A laboratory meter needs a clear pane over its display, 5,000 a year. The pane covers an opening of 133 x 100 mm in a moulded face plate 3 mm thick, and a printed film 0.3 mm thick, with a 132 x 99 mm hole on the same centre, will lie over the pane's edge. The plate can be recessed for it up to 8 mm beyond the opening on every side and 2 mm deep, film included. The display's own face lies 4 mm below the top of the plate. The pane is splashed with buffer solutions, wiped with water or 70% ethanol, and pressed by fingers now and then; it must not shed splinters into samples.

Glass is ruled out by the splinters, and acrylic tends to crack when it is cut on a die. I choose clear polycarbonate sheet, cut on a steel-rule die, which needs only a cheap tool for a plain outline.

The pane is 140 x 107 mm. That rests 3.5 mm of its edge on the plate all round, enough for a continuous band of adhesive, and puts 4 mm of it under the film, which hides the joint. The corners have a 2 mm radius, which a bent rule can form and which leaves no sharp point to lift.

Thickness is 1 mm. With the film it takes 1.3 mm of the plate and leaves a 1.7 mm ledge. A hard push in the middle can bend it down to the display, 2.7 mm behind; I accept that in return for a thin face.

The part in FreeCAD (millimetres):

```python
"""Window."""

import FreeCAD as App
import Part
from FreeCAD import Vector

PANE = 1
VIEW = (132, 99)


def slab(size, corner, z0, z1):
    """A block with round corners."""
    block = Part.makeBox(size[0], size[1], z1 - z0, Vector(-size[0] / 2, -size[1] / 2, z0))
    upright = [e for e in block.Edges if e.BoundBox.ZLength > (z1 - z0) / 2]
    return block.makeFillet(corner, upright)


def grown(size, by):
    return size[0] + 2 * by, size[1] + 2 * by


window = slab(grown(VIEW, 4), 2, 0, PANE)

result = window
Part.show(result)
```
